Under the sliding jaw of a drill press vise, this piece stops the jaw from lifting, shuts a pocket from below and ends the opening travel. Its datum is the line of two M5 threaded holes, 15 mm apart, in the flat underside of the jaw's 25.8 mm tongue, 14.85 mm above the drill table. On each side of the tongue runs a way, 26 mm from its partner, whose lower running face is 10 mm wide and 0.15 mm above that underside, in a hollow 62 mm wide; the pocket lies 5 to 10 mm behind the holes, the stop wall is 14 mm behind them at full opening, and nothing may pass the gripping face, 10 mm in front. The lift is 2 kN, shared by both ways, and screw heads 5 mm high must clear the table; 20,000 a year, among chips and oil.

A flat plate does all three jobs, and at this volume one die stroke can pierce and blank it. It is 4.76 mm S355 strip, tumbled and zinc plated.

Its length of 24 mm runs from the gripping face to the stop wall and covers the pocket on the way. The holes are therefore 2 mm off centre, and the longer side must face the stop. A width of 46 mm reaches 10 mm under each way and leaves 8 mm to each side of the hollow.

Each way presses with 1 kN, about 10.5 mm outside the screw. Across the section at the hole that is 1,000 x 10.5 / 70 = 150 MPa, against a yield of 355. Under the plate, the screw heads still clear the table by 5.1 mm. The holes are 5.5 mm, and the corners are rounded to 3 mm for the die.

CAD program (CadQuery, mm):

```python
"""Keeper. The origin is the middle of its lower face, 2 mm behind the line of the holes.

+X points to the gripping face; the upper face, at z = 4.76, lies against the tongue.
"""

import cadquery as cq

RUNNER_W = 46
KEEPER_L, KEEPER_W, KEEPER_T, KEEPER_R = 24, RUNNER_W, 4.76, 3  # 3/16 inch strip
KEEPER_HOLES = 15
KEEPER_CLEAR = 5.5
KEEPER_X, KEEPER_SCREW_X = -8, -6

keeper = (
    cq.Workplane("XY")
    .box(KEEPER_L, KEEPER_W, KEEPER_T, centered=(True, True, False))
    .edges("|Z")
    .fillet(KEEPER_R)
    .cut(
        cq.Workplane("XY")
        .pushPoints([(KEEPER_SCREW_X - KEEPER_X, y) for y in (-KEEPER_HOLES / 2, KEEPER_HOLES / 2)])
        .circle(KEEPER_CLEAR / 2)
        .extrude(KEEPER_T)
    )
)

result = keeper
```
